In a robot's base, an encoder's read head looks up at a magnetic ring on the turning table. This part holds the head. Datum: the table's axis and the base's mounting face, in mm, y rearward.

- Ring: Ø68 to Ø80, underside at z 132. The gap to the head must be 0.3, set at assembly.
- Head: a board 3.2 thick and 38 wide, from about y 32 to 58. M2.5 screws at x ±14, y 49. Its socket, 8 × 4, hangs 5 below it at y 54.
- Mounting: a vertical flat at y 74, 92 wide, with M4 threads at x ±33, z 117. The way inward is a window 44 wide.
- A gearbox case of Ø95 ends at z 123.5 below.
- A motor behind comes as near as y 82 when its belt is slackened.
- 200 a year; dry, enclosed, no load but the head.

The gap of 0.3 mm matters more than strength, so the bracket is one stiff angle milled from 6061-T6 bar. A bent sheet would add its bend tolerance to the gap.

The upright wall is 78 mm wide and 4 mm thick. Its two M4 slots let it move 1 mm up or down, which sets the gap. With low button heads, 2.2 mm high, everything ends at y 80.2, clear of the motor at y 82.

The shelf is 38 mm wide and passes the 44 mm window with 3 mm on each side. It is 4 mm thick with its top at z 128.5, which leaves 1 mm over the gearbox at the middle setting, enough for the few tenths that setting the gap takes. The M2.5 threads go right through it. An 11 mm hole lets the head's socket hang down, and 2 mm radii join shelf and wall. They end 1 mm short of the window's edges, so the wall lies flat even when the bracket sits to one side by the 0.25 mm that its slots allow. Radii of 3 mm would end right on those edges and could hold the wall off its flat.

The model, in FreeCAD:

```python
"""Read head bracket."""

import math
import FreeCAD as App
import Part
from FreeCAD import Vector

CLEARANCE = {2.5: 2.9, 3: 3.4, 4: 4.5, 5: 5.5, 6: 6.6}
SLOT = (1, 1)  # travel each way in the slots that set a mesh or a gap

WINDOW_FLOOR = 74
BASE_SCALE, BASE_SCALE_Z, READ_GAP = (68, 80, 4), 132, 0.3  # bore, outside and width of the ring
READ_HEAD, READ_HEAD_T, READ_HEAD_HOLES, READ_PLUG = (32.5, 58, 19), 3.2, ((14, 49), (-14, 49)), (54, 5)  # inner radius, reach and half width; y and height of its socket
BRACKET_T, BRACKET_HALF, BRACKET_LOW, BRACKET_SCREW_AT = 4, 39, 110, (33, 117)
BRACKET_TOP = BASE_SCALE_Z - READ_GAP - READ_HEAD_T


def slot(x, z, travel, radius):
    """The room for a round that slides back and forth along z, through the flange."""
    back, forth = travel
    y, low, high = WINDOW_FLOOR, z - back, z + forth
    wire = Part.Wire([
        Part.LineSegment(Vector(x + radius, y, low), Vector(x + radius, y, high)).toShape(),
        Part.Arc(Vector(x + radius, y, high), Vector(x, y, high + radius), Vector(x - radius, y, high)).toShape(),
        Part.LineSegment(Vector(x - radius, y, high), Vector(x - radius, y, low)).toShape(),
        Part.Arc(Vector(x - radius, y, low), Vector(x, y, low - radius), Vector(x + radius, y, low)).toShape(),
    ])
    return Part.Face(wire).extrude(Vector(0, BRACKET_T, 0))


def shelf(half, front, radius):
    """The plate under the read head, with its inside corners at the flange rounded."""
    z = BRACKET_TOP - BRACKET_T
    start, end = WINDOW_FLOOR - radius, WINDOW_FLOOR + 1
    wide = half + radius
    mid_x = wide - radius * math.sqrt(0.5)
    mid_y = start + radius * math.sqrt(0.5)
    wire = Part.Wire([
        Part.makePolygon([Vector(-half, start, z), Vector(-half, front, z), Vector(half, front, z), Vector(half, start, z)]),
        Part.Arc(Vector(half, start, z), Vector(mid_x, mid_y, z), Vector(wide, WINDOW_FLOOR, z)).toShape(),
        Part.makePolygon([Vector(wide, WINDOW_FLOOR, z), Vector(wide, end, z), Vector(-wide, end, z), Vector(-wide, WINDOW_FLOOR, z)]),
        Part.Arc(Vector(-wide, WINDOW_FLOOR, z), Vector(-mid_x, mid_y, z), Vector(-half, start, z)).toShape(),
    ])
    return Part.Face(wire).extrude(Vector(0, 0, BRACKET_T))


def hole(x, y, d):
    return Part.makeCylinder(d / 2, BRACKET_T + 2, Vector(x, y, BRACKET_TOP - BRACKET_T - 1))


READ_HEAD_SCREW = 2.5
BRACKET_SCREW = 4  # low heads, so that motor 1 can slide in

# its slots set the gap between read head and scale ring
flange = Part.makeBox(2 * BRACKET_HALF, BRACKET_T, BRACKET_TOP - BRACKET_LOW, Vector(-BRACKET_HALF, WINDOW_FLOOR, BRACKET_LOW))
bracket = flange.fuse(shelf(READ_HEAD[2], BASE_SCALE[1] / 2, 2)).removeSplitter()  # the radii end 1 short of the window's edges

cuts = [hole(0, READ_PLUG[0], 11)]
screw_x, screw_z = BRACKET_SCREW_AT
cuts += [slot(x, screw_z, SLOT, CLEARANCE[BRACKET_SCREW] / 2) for x in (screw_x, -screw_x)]
cuts += [hole(x, y, READ_HEAD_SCREW) for x, y in READ_HEAD_HOLES]  # tapped right through
bracket = bracket.cut(cuts)

result = bracket
Part.show(result)
```
